When someone slides a 9.5 kg battery into its tray from the side of a cart, it has to find its own way to its screw holes. One guide on each side of the tray does this; 200 a year.

Datum: the tray's centre line, and the plane where the battery's inner end must stop.
- Battery: 180 mm wide, 330 mm long, upright corners of 8 mm radius, sliding on the tray's floor.
- Tray walls: inner faces 104.5 mm from the centre line, with a 1.5 mm bend radius at the floor. The tray's open end is at 378 mm.
- Floor holes of 4.5 mm for M4 screws from below: 96.5 mm from the centre line, at 20, 180, 320 and 348 mm. The last also holds an outer cover, which comes off at every battery change.
- Electrical parts begin 23 mm behind the stop plane.
- The battery is pushed home with up to 200 N.

The guide has to steer, stop and carry threads. One flat profile does all three: 8 mm 5052-H32 plate, laser cut, then drilled and tapped.

Its inner edge stands 90.5 mm from the centre line, which leaves the battery 0.5 mm a side. The strip is 12 mm wide and so stays 2 mm off the wall, clear of the bend. Over the last 22 mm the edge opens by 8.5 mm, so the two strips form a mouth 198 mm wide for a 180 mm battery.

At the inner end a hook, 12 mm deep, turns in to 72 mm from the centre line. The battery's rounded corner ends at 82 mm, so 10 mm of flat face meets the stop. At 100 N a side the hook bends with under 2 N m, about 10 MPa.

The four M4 threads go right through. The same piece, turned over, therefore serves the other side, and the plate is thick enough for the cover's screw to be used often.

The part in build123d (millimetres):

```python
"""Guide strip. x = 0 is the tray's centre line and z = 0 its floor; the stop plane is at y = -180, and +y runs to the open end."""

from build123d import *

BOX_BACK = 198
COVER_SCREW_Y = 168
BATTERY_W = 180
BATTERY_L = 330
BATTERY_Y = -15
STRIP_T, STRIP_IN, STRIP_OUT, STRIP_HOOK, STRIP_STOP, STRIP_MOUTH = 8, BATTERY_W / 2 + 0.5, 102.5, 72, 12, (8.5, 22)  # the battery's guides, with a stop and a funnel
STRIP_X, STRIP_SCREWS_Y = (STRIP_IN + STRIP_OUT) / 2, (-160, 0, 140)
CUT = Mode.SUBTRACT
UP = (Align.CENTER, Align.CENTER, Align.MIN)
STRIP_HOLES = [(STRIP_X, y) for y in (*STRIP_SCREWS_Y, COVER_SCREW_Y)]


def disc(d, z0, z1, mode=Mode.ADD):
    with Locations((0, 0, z0)):
        Cylinder(d / 2, z1 - z0, align=UP, mode=mode)


def on(z, points):
    return Locations(*[(x, y, z) for x, y in points])


def drilled(d, depth):
    disc(d, -depth, 0, CUT)


BATTERY_FRONT = BATTERY_Y - BATTERY_L / 2
STRIP_OUTLINE = [(STRIP_HOOK, BATTERY_FRONT - STRIP_STOP), (STRIP_OUT, BATTERY_FRONT - STRIP_STOP), (STRIP_OUT, BOX_BACK), (STRIP_IN + STRIP_MOUTH[0], BOX_BACK),
                 (STRIP_IN, BOX_BACK - STRIP_MOUTH[1]), (STRIP_IN, BATTERY_FRONT), (STRIP_HOOK, BATTERY_FRONT)]

with BuildPart() as part:
    with BuildSketch():
        Polygon(*STRIP_OUTLINE, align=None)
    extrude(amount=STRIP_T)
    with on(STRIP_T, STRIP_HOLES):
        drilled(4, STRIP_T)

result = part.part
```
